We need a hub that joins a motor shaft to the first sun of a gearbox and can be released again. The datum is the hub's front end, against the sun; distances run backwards.

The sun has a shank of 9.02 mm, 11 mm long, with a 0.8 mm fillet at its root, and stays in for good. The motor shaft is 8.99 mm and reaches from behind up to 13 mm. A 6003 bearing (17 × 35 × 10) sits from 2.5 to 12.5 mm, held by a DIN 471 circlip 17 × 1 behind it. A clamping collar with a 12 mm bore sits from 20 to 30 mm. It carries a 2 mm radial pin at 25 mm, opposite its own slit, which must fix the collar's angle on the hub. In front of the bearing the case leaves a 31 mm hole.

Peak torque is 0.72 N m at up to 4,300 rpm. Plan for 3,000 hubs a year.

Sun and motor shaft must run true to each other, so one ground 9 mm bore takes both. The hub is turned from 42CrMo4, strong enough to spring in a thin section.

A 22 mm shoulder stops the bearing. The seat is ground to 17.002 mm only, because pressing in the sun swells it by about another 0.01 mm. Behind it comes the circlip groove, 16.2 mm across and 1.1 wide.

The rear end is 11.98 mm across, leaving a wall of 1.5 mm that the collar can close. A 63 mm saw cuts a 1 mm slit across both walls, 14 mm deep. It stops 3.5 mm behind the bearing, whose seat stays round.

The collar's pin enters a 2.4 mm hole on one slit. The loose fit clocks the collar without hindering the clamp. At the front the bore has a 0.9 mm chamfer, which clears the sun's fillet.

The part in FreeCAD (millimetres):

```python
"""Clamp hub."""

import math

import FreeCAD as App
import Part
from FreeCAD import Vector

HUB_SEAT = 0.002  # the first sun's shank swells it by about 0.01, to m5
SLIP = 0.02  # clearance in the collar's bore, on the diameter
LEAD = 0.3  # lead-in chamfer
B6003 = (17, 35, 10, 22.8)
SHAFT_CLIP = (16.2, 1.1, 1)  # DIN 471 17: groove diameter, groove width, thickness
SHOULDER_D = 22
INPUT_BEARING_Y = 53
INPUT_CLIP_Y = INPUT_BEARING_Y + B6003[2]
WASHER_T = 0.2
END_PLAY = 0.1


class Stage:
    """The sizes of one planetary stage; y is the carrier's face."""

    def __init__(self, y):
        self.planet_y = y + WASHER_T + END_PLAY


INPUT = Stage(y=41)
FIRST_SUN_L = 9.2
SHANK_R = 0.8
HUB_Y = INPUT.planet_y + FIRST_SUN_L
HUB_L, HUB_SEAT_L, HUB_NECK_D, HUB_SLIT, HUB_SLIT_L, HUB_SAW_D = 30, 15, 14, 1, 14, 63
COLLAR_BORE = 12
COLLAR_L = 10
COLLAR_PIN_TURN = -90
COLLAR_PIN_SEAT = 2.4
MOTOR_SHAFT_D = 9


def polar(radius, angle):
    return radius * math.cos(math.radians(angle)), radius * math.sin(math.radians(angle))


def contour(steps):
    """The corners of a turned section given as (diameter, z); a third number chamfers that corner."""
    corners = [Vector(0, s[0] / 2, s[1]) for s in steps]
    points = []
    for k, (step, here) in enumerate(zip(steps, corners)):
        beside = (corners[k - 1], corners[(k + 1) % len(corners)])
        points += [here + (other - here).normalize() * step[2] for other in beside] if len(step) > 2 else [here]
    return points


def half_section(steps):
    points = contour(steps)
    return Part.Face(Part.makePolygon(points + points[:1]))


def radial(radius, angle, z):
    """A place on a round face, looking outward."""
    turn = App.Rotation(Vector(0, 0, 1), Vector(0, 0, 0), Vector(*polar(1, angle), 0), "ZXY")
    return App.Placement(Vector(*polar(radius, angle), z), turn)


HUB_GROOVE_Z = INPUT_CLIP_Y - HUB_Y
CLAMP_HUB = [
    (MOTOR_SHAFT_D, 0, SHANK_R + 0.1), (SHOULDER_D, 0, LEAD), (SHOULDER_D, INPUT_BEARING_Y - HUB_Y, 0.2), (B6003[0] + HUB_SEAT, INPUT_BEARING_Y - HUB_Y),
    (B6003[0] + HUB_SEAT, HUB_GROOVE_Z), (SHAFT_CLIP[0], HUB_GROOVE_Z), (SHAFT_CLIP[0], HUB_GROOVE_Z + SHAFT_CLIP[1]),
    (B6003[0] + HUB_SEAT, HUB_GROOVE_Z + SHAFT_CLIP[1]), (B6003[0] + HUB_SEAT, HUB_SEAT_L, LEAD), (HUB_NECK_D, HUB_SEAT_L),
    (HUB_NECK_D, HUB_L - COLLAR_L), (COLLAR_BORE - SLIP, HUB_L - COLLAR_L), (COLLAR_BORE - SLIP, HUB_L, LEAD), (MOTOR_SHAFT_D, HUB_L, 0.5)]

hub = half_section(CLAMP_HUB).revolve(Vector(0, 0, 0), Vector(0, 0, 1), 360)

slit = Part.makeCylinder(HUB_SAW_D / 2, HUB_SLIT, Vector(-HUB_SLIT / 2, 0, HUB_L - HUB_SLIT_L + HUB_SAW_D / 2), Vector(1, 0, 0))
hub = hub.cut(slit)

pin_seat = Part.makeCylinder(COLLAR_PIN_SEAT / 2, COLLAR_BORE / 2, Vector(0, 0, 0), Vector(0, 0, -1))
pin_seat.Placement = radial(COLLAR_BORE / 2, COLLAR_PIN_TURN, HUB_L - COLLAR_L / 2)
hub = hub.cut(pin_seat)

result = hub
Part.show(result)
```
